The last piece of a robot arm carries the customer's tool. It turns with the last joint and houses a small electronic board.

All heights are from the seam with the joint.

- Joint side: a spigot 64.86 mm in diameter enters by 5 mm. Eight M3 screws on a 77 mm circle, at ±36, 72, 108 and 144°, reach in by 6.5 mm. An M3 set screw at 0°, 3.2 mm from the seam, enters a notch in the spigot.
- Tool side: an ISO 9409-1-50-4-M6 face, 30.5 mm from the seam, its pin hole at 180°.
- A round board, 63 mm across, is held by three M2.5 screws on a 55 mm circle, at 30, 150 and 270°. It needs 12 mm of depth beyond the spigot.
- An M8 × 0.5 panel socket looks out sideways at 180°.
- Torque to 65 N m, payload 10 kg, IP54, body within 100 mm diameter, 1,500 a year.

Height is the tight dimension: 30.5 mm has to hold the board's room and the tool's threads. A 65 mm pocket, 19 mm deep, leaves 14 mm beyond the spigot and a floor of 11.5 mm, or 5.5 mm over the recess in the tool face. The four M6 threads are 8.5 mm deep. Their 5 mm holes are 10.2 mm deep with a flat bottom and stop 1.3 mm short of the pocket, so the tool face stays closed to water. A common 118° drill must not go to full diameter at that depth: its point runs 1.5 mm ahead and would break through. So each hole is drilled until the point is at 10 mm, finished with a 5 mm end mill and threaded with a bottoming tap.

Nearly everything is round, so the piece is turned from 6061-T6, then milled, drilled and anodised. The 90 mm body leaves a 12.5 mm wall, enough for the M3 threads on their 77 mm circle. At 2 kN each they hold 8 × 2,000 × 0.15 × 0.0385 = 92 N m by friction, above the 65 asked.

The socket gets a 14 mm flat spot so that it can seal on the curved side. A 3 mm chamfer breaks the outer edge beside the tool.

CAD program (CadQuery, mm):

```python
"""Tool flange. z = 0 is the seam; the ISO 9409-1-50-4-M6 face looks down."""

import math
import cadquery as cq

TOOL_OFFSET = 92.2  # axis 5 to the tool face
r = 45  # barrel and port
cross = 61.7  # output seam to the port's axis
lip = 3  # keyholed rim of a flange
pilot_r = 32.5
seam_m = 3
seam_r = 38.5
seam_side = 4  # seam screws on each side
seam_screw = 10
PITCH = {2.5: 0.45, 3: 0.5, 6: 1}
CLEARANCE = {3: 3.4}
LEAD_IN = 0.5
EDGE = 0.3
ALIGN_M, ALIGN_LONG, ALIGN_DEPTH, ALIGN_BITE = 3, 10, 3.2, 2.5  # alignment screw: below the face, into the spigot's notch

seam_angles = [side * 180 * k / (seam_side + 1) for side in (1, -1) for k in range(1, seam_side + 1)]
FLANGE_HIGH = TOOL_OFFSET - cross
ISO_SPIGOT_D, ISO_SPIGOT, ISO_RECESS_D, ISO_RECESS, ISO_R, ISO_M, ISO_THREAD, ISO_PIN_D = 63, 6.5, 31.5, 6, 25, 6, 8.5, 6
FLANGE_ROOM = 19
SOCKET_M, SOCKET_PITCH, SOCKET_Z, SOCKET_FACE, SOCKET_SPOT, SOCKET_THREAD = 8, 0.5, -13.5, 43, 14, 5
TOOL_BOARD_SCREW_R = 27.5
TOOL_BOARD_SCREWS = (30, 150, 270)


def around(radius, angles):
    return [(radius * math.cos(math.radians(a)), radius * math.sin(math.radians(a))) for a in angles]


def evenly(count, start=0):
    return [start + 360 * k / count for k in range(count)]


def radial(radius, degrees, z):
    """A workplane on a barrel, its z looking outward."""
    x, y = around(radius, [degrees])[0]
    return cq.Workplane(cq.Plane(origin=(x, y, z), xDir=(0, 0, 1), normal=(x, y, 0)))


def drill_depth(m, thread):
    return thread + 1.7 * PITCH[m]


def tapped(body, plane, points, m, thread):
    return (
        body.copyWorkplane(plane)
        .pushPoints(points)
        .cboreHole(m - PITCH[m], m, thread, drill_depth(m, thread))
    )


seam_thread = seam_screw - lip + 0.5
# Depth of the plain mouth in which the alignment screw is sunk.
align_relief = r - pilot_r - (ALIGN_LONG - ALIGN_BITE)

face = -FLANGE_HIGH
shoulder = face + ISO_SPIGOT
SEAM = cq.Workplane("XY")
ROOM = cq.Workplane("XY", origin=(0, 0, -FLANGE_ROOM))
TOOL_FACE = cq.Workplane(cq.Plane(origin=(0, 0, face), xDir=(1, 0, 0), normal=(0, 0, -1)))
SOCKET = radial(SOCKET_FACE, 180, SOCKET_Z)

flange = (
    cq.Workplane("XZ")
    .polyline([
        (0, -FLANGE_ROOM),
        (pilot_r, -FLANGE_ROOM),
        (pilot_r, -LEAD_IN),
        (pilot_r + LEAD_IN, 0),
        (r - EDGE, 0),
        (r, -EDGE),
        (r, shoulder + 3),
        (r - 3, shoulder),
        (ISO_SPIGOT_D / 2, shoulder),
        (ISO_SPIGOT_D / 2, face + LEAD_IN),
        (ISO_SPIGOT_D / 2 - LEAD_IN, face),
        (ISO_RECESS_D / 2 + LEAD_IN, face),
        (ISO_RECESS_D / 2, face + LEAD_IN),
        (ISO_RECESS_D / 2, face + ISO_RECESS),
        (0, face + ISO_RECESS),
    ])
    .close()
    .revolve(360, (0, 0, 0), (0, 1, 0))
)

# The tapped side of the seam: a row of threads on each side, and the alignment screw's hole.
flange = tapped(flange, SEAM, around(seam_r, seam_angles), seam_m, seam_thread)
flange = (
    flange.copyWorkplane(radial(r + 3, 0, -ALIGN_DEPTH))
    .pushPoints([(0, 0)])
    .cboreHole(ALIGN_M, CLEARANCE[ALIGN_M], 3 + align_relief, r - pilot_r + 4)
)

flange = tapped(flange, TOOL_FACE, around(ISO_R, evenly(4, 45)), ISO_M, ISO_THREAD)
flange = (
    flange.copyWorkplane(TOOL_FACE)
    .pushPoints([(-ISO_R, 0)])
    .cboreHole(ISO_PIN_D - 0.2, ISO_PIN_D, ISO_RECESS, ISO_RECESS + 1)
)
flange = tapped(flange, ROOM, around(TOOL_BOARD_SCREW_R, TOOL_BOARD_SCREWS), 2.5, 6)

flange = (
    flange.copyWorkplane(SOCKET)
    .pushPoints([(0, 0)])
    .circle(SOCKET_SPOT / 2)
    .cutBlind(5)
    .copyWorkplane(SOCKET)
    .pushPoints([(0, 0)])
    .cboreHole(SOCKET_M - SOCKET_PITCH, SOCKET_M, SOCKET_THREAD + 1, 12)
)

result = flange
```
